A small clawed arm for a toy dinosaur swings 45 degrees each way at the shoulder and stays where the child leaves it; it gets bent and dropped. It turns on the flat end of a 23 mm barrel: from that face, a 5.75 mm bore leads 4.2 mm inward to an O-ring of 5.5 x 1.5 mm, which works when squeezed by a fifth between the bore's end and a 9 mm washer under a 2.6 x 6 mm screw, and a curved slot, 3.45 mm wide and right through the 1.8 mm face, runs at a radius of 7.2 mm, centred above the axis. The armour beside the barrel stays 3 mm behind its face, a decorative cap with a 3 mm peg, 2.4 mm long, goes on the outside, and 100,000 arms are made each year.

Claws that get bent and dropped call for PVC, in one injection moulding parted through the middle of the arm. Arm, axle and stop then come out of the mould together.

The 5.5 mm peg decides the friction. It ends 5.4 mm inside the barrel's face: 4.2 mm of bore plus 1.2 mm for a 1.5 mm ring squeezed by a fifth. The screw pulls the washer against the peg's end, so the squeeze doesn't depend on how hard it is tightened. A collar, 8.2 mm across and 0.2 mm high, bears on the barrel and keeps the rest of the arm from rubbing.

A 3.2 mm pin enters the slot by 1.6 mm and ends the swing. The hub is 20 mm across and 8.4 mm thick, so a ring and a pocket are cored from the hidden side, down to about 4.5 mm. The pocket ends at the elbow: the forearm stays solid, up to 6.8 mm thick, so it sets the cooling time and its flanks may sink a little. The claws are 3.4 mm thick, with blunt tips.

The model, in CadQuery:

```python
"""Arm left.

X runs to the toy's rear and Y up; the shoulder's axis stands at X 112.5, Y 128. Z = 0 is the arm's parting plane, and Z points away from the trunk:
the barrel's face lies at Z = -4.4."""

import math
import cadquery as cq

SHOULDER = (112.5, 128)
DRAFT, SLIGHT = 1.0, 0.6  # on walls; on ribs, posts and holes
PLATE = 1.8  # wall of the armour
SINK = 1.5  # bodies run this far past the parting plane and are trimmed there
TALL = 34  # reaches past either face of the arm
SEAM, SEAM_DEPTH = 0.8, 0.35  # engraved panel lines and wrinkles
GLUE = 0.15
LEAD = 0.3  # lead-in chamfer
SHORT_SCREW = 6
PILOT = 2.0


def section(x, low, high, wide, fullness, sink):
    """Half outline across X: low to high in Y and wide in Z. fullness: 2 is an ellipse, 4 is nearly square."""
    k = 8 / 3 * (2 ** (-1 / fullness) - 0.5)
    mid, half, rise = (low + high) / 2, (high - low) / 2, wide + sink
    lean = min(math.tan(math.radians(2 * DRAFT)) * rise, 0.1 * half)
    start, top, end = cq.Vector(x, low, -sink), cq.Vector(x, mid, wide), cq.Vector(x, high, -sink)
    tangents = [cq.Vector(0, 6 * lean, 6 * k * rise), cq.Vector(0, 6 * k * half, 0), cq.Vector(0, 6 * lean, -6 * k * rise)]
    arch = cq.Edge.makeSpline([start, top, end], tangents=tangents, parameters=[0, 0.5, 1], scale=False)
    return cq.Wire.assembleEdges([arch, cq.Edge.makeLine(end, start)])


def domed(row, depth, keep):
    """Rows that close an end over depth; keep is the share of the height that stays at the tip."""
    x, low, high, wide, fullness = row
    mid, half = (low + high) / 2, (high - low) / 2
    return [(x + depth * (1 - math.sqrt(1 - f * f)), mid - half * (keep + (1 - keep) * f), mid + half * (keep + (1 - keep) * f), wide * f, fullness)
            for f in (0.1, 0.25, 0.4, 0.55, 0.7, 0.82, 0.92, 1)]


def evened(rows, count):
    """Rows at even steps on curves that pass through the given ones without overshooting."""
    steps = [math.hypot(b[0] - a[0], max(abs(v - u) for u, v in zip(a[1:4], b[1:4]))) for a, b in zip(rows, rows[1:])]
    rates = [[(v - u) / h for u, v in zip(a, b)] for a, b, h in zip(rows, rows[1:], steps)]
    slopes = [rates[0], *([2 * p * q / (p + q) if p * q > 0 else 0 for p, q in zip(a, b)] for a, b in zip(rates, rates[1:])), rates[-1]]
    out = []
    for i in range(count):
        s, k = i * sum(steps) / (count - 1), 0
        while k < len(steps) - 1 and s > steps[k]:
            s, k = s - steps[k], k + 1
        t, h = s / steps[k], steps[k]
        out.append([(1 + 2 * t) * (1 - t) ** 2 * a + t * (1 - t) ** 2 * h * p + t * t * (3 - 2 * t) * b + t * t * (t - 1) * h * q
                    for a, b, p, q in zip(rows[k], rows[k + 1], slopes[k], slopes[k + 1])])
    return out


def form(rows, start, upright=False, count=12, grow=0.0):
    """A sculpted half body, grown or shrunk all round: rows of (place, low, high, half width, fullness).

    start: (depth, keep) rounds that end. upright: the rows follow each other in Y, and low and high are in X."""
    grown = []
    for k, row in enumerate(rows):
        a, b = rows[max(k - 1, 0)], rows[min(k + 1, len(rows) - 1)]
        low, high, wide = (grow * math.hypot(1, (b[i] - a[i]) / (b[0] - a[0])) for i in (1, 2, 3))
        grown.append((row[0], row[1] - low, row[2] + high, row[3] + wide, row[4]))
    first, *middle, last = grown
    first = (first[0] - grow, *first[1:])
    last = (last[0] - 0.1 * grow, *last[1:])
    grown = domed(first, start[0] + grow, start[1]) + middle + [last]
    solid = cq.Solid.makeLoft([section(*row, SINK - 0.17 * grow) for row in evened(grown, count)])
    if upright:
        solid = solid.mirror(cq.Vector(1, -1, 0), cq.Vector(0, 0, 0))
    return cq.Workplane(obj=solid)


def prism(points, z0, z1, draft):
    """The outline at z0, narrowing by draft toward z1. The points run anticlockwise."""
    spots = [cq.Vector(x, y, 0) for x, y in points]
    inset = (z1 - z0) * math.tan(math.radians(draft))
    bottom, top = [], []
    for k, p in enumerate(spots):
        u, v = (p - spots[k - 1]).normalized(), (spots[(k + 1) % len(spots)] - p).normalized()
        bottom.append(p + cq.Vector(0, 0, z0))
        top.append(p + cq.Vector(-u.y - v.y, u.x + v.x, 0) * (inset / (1 + u.dot(v))) + cq.Vector(0, 0, z1))
    loops = [bottom, top] + [[bottom[k - 1], bottom[k], top[k], top[k - 1]] for k in range(len(spots))]
    faces = [cq.Face.makeFromWires(cq.Wire.makePolygon(loop, close=True)) for loop in loops]
    return cq.Workplane(obj=cq.Solid.makeSolid(cq.Shell.makeShell(faces)))


def band(line, width):
    """The outline of a strip along a line between two points."""
    (x0, y0), (x1, y1) = line
    length = math.hypot(x1 - x0, y1 - y0)
    dx, dy = -(y1 - y0) / length * width / 2, (x1 - x0) / length * width / 2
    return [(x0 + dx, y0 + dy), (x1 + dx, y1 + dy), (x1 - dx, y1 - dy), (x0 - dx, y0 - dy)]


def turned(at, profile):
    """A solid of revolution about Z through at, from corners (radius, z)."""
    plane = cq.Plane(origin=(*at, 0), xDir=(0.6, 0.8, 0), normal=(0.8, -0.6, 0))
    return cq.Workplane(plane).polyline(profile).close().revolve(360, (0, 0, 0), (0, 1, 0))


def pin(at, d, z0, z1, draft=0.0):
    """A round from z0 up to z1, where it is d across and has a lead-in."""
    root = d / 2 + (z1 - z0) * math.tan(math.radians(draft))
    return turned(at, [(0, z0), (root, z0), (d / 2, z1 - LEAD), (d / 2 - LEAD, z1), (0, z1)])


def bore(at, d, z0, z1, draft=SLIGHT):
    """A hole that opens at z0 with a lead-in and ends below at z1, where it is d across."""
    mouth = d / 2 + (z0 - z1) * math.tan(math.radians(draft))
    return turned(at, [(0, z0 + 0.2), (mouth + LEAD + 0.2, z0 + 0.2), (mouth, z0 - LEAD), (d / 2, z1), (0, z1)])


def engraved(lines, rows, start, **shape):
    """The form with seams along lines, cut SEAM_DEPTH into it."""
    seams = cq.Workplane("XY", origin=(0, 0, -3))
    for line in lines:
        seams = seams.polyline(band(line, SEAM)).close()
    seams = seams.extrude(TALL + 3).cut(form(rows, start, grow=-SEAM_DEPTH, **shape))
    return form(rows, start, **shape).cut(seams)


PORT_PEG = 3
BARREL_END = 31.5
ARM_PEG = 5.5
ARM_SLEEVE = 27.3
ARM_RING, SQUEEZE = 1.5, 0.2  # cord of the O-ring that brakes the arm, and the share that such a ring is squeezed
ARM_PEG_END = ARM_SLEEVE - ARM_RING * (1 - SQUEEZE)
ARM_STOP, ARM_STOP_RADIUS = 3.2, 7.2  # a pin on the arm runs in a curved slot of the barrel
ARM_HALF, ARM_HUB = 4.2, 20
THRUST_COLLAR, THRUST = 8.2, 0.2  # bears on the barrel
ARM_PLANE = BARREL_END + THRUST + ARM_HALF  # from the toy's middle, where BARREL_END and ARM_SLEEVE start too, to the arm's parting plane
UPPER_ARM = [(104.3, 106.5, 118, 3.6, 2.4), (116, 105.3, 118.3, 3.9, 2.6), (126, 105, 119, 3.9, 2.6)]
FOREARM = [(88, 105.5, 111.8, 2.9, 2.2), (94, 104, 111.8, 3.3, 2.2), (99, 104.5, 111.3, 3.1, 2.2), (106, 103.8, 113.3, 3.4, 2.2), (114, 105, 114, 3.1, 2.2)]
CLAW = [(95, 107), (90.5, 106.5), (88, 103), (88.3, 100), (89.5, 100), (91, 102.5), (96, 105)]
ARM_SEAMS = [[(104, y), (120, y)] for y in (117, 114)]
FOREARM_SEAMS = [[(x, 105.8), (x + 0.8, 110.3)] for x in (94.5, 97.5, 100.5, 103.5)]


def arm_half():
    """One side of the arm, without peg and recesses."""
    hub = turned(SHOULDER, [(0, -1), (ARM_HUB / 2, -1), (ARM_HUB / 2 - 0.2, ARM_HALF - 2), (ARM_HUB / 2 - 2, ARM_HALF), (0, ARM_HALF)])
    return (
        engraved(ARM_SEAMS, UPPER_ARM, (5, 0.35), upright=True)
        .union(engraved(FOREARM_SEAMS, FOREARM, (3, 0.3)))
        .union(prism(CLAW, -0.5, 1.7, 6))
        .union(hub)
        .cut(cq.Workplane("XY").box(60, 60, 10).translate((105, 120, -5)))
    )


def arm_front(half):
    return half.cut(cq.Workplane("XY", origin=(*SHOULDER, 1.5)).circle((PORT_PEG + GLUE) / 2).extrude(TALL))


def arm_back(half):
    """Seen from the trunk: a screw and washer on the peg's end squeeze an O-ring against the end of the barrel's bore, which holds the arm where it is set."""
    tip = ARM_PLANE - ARM_PEG_END
    collar = cq.Workplane("XY", origin=(*SHOULDER, ARM_HALF - 1)).circle(THRUST_COLLAR / 2).extrude(1 + THRUST, taper=DRAFT)
    pocket = (
        cq.Workplane("XY", origin=(111.75, 113.5, 0.3))
        .placeSketch(cq.Sketch().rect(4.5, 11).vertices().fillet(1))
        .extrude(2 * ARM_HALF, taper=-DRAFT)
    )
    return (
        half.union(collar)
        .union(pin(SHOULDER, ARM_PEG, 2, tip, SLIGHT))
        .cut(bore(SHOULDER, PILOT, tip, tip - SHORT_SCREW - 0.5))
        .cut(turned(SHOULDER, [(4.3, 0.3), (7, 0.3), (7.6, TALL), (3.7, TALL)]))
        .cut(pocket)
        .union(pin((SHOULDER[0], SHOULDER[1] + ARM_STOP_RADIUS), ARM_STOP, 0.1, ARM_HALF + PLATE, SLIGHT))
    )


# 18 rows would crowd these short forms; both are drawn with 12
half = arm_half()
result = arm_front(half).union(arm_back(half).mirror("XY"))
```
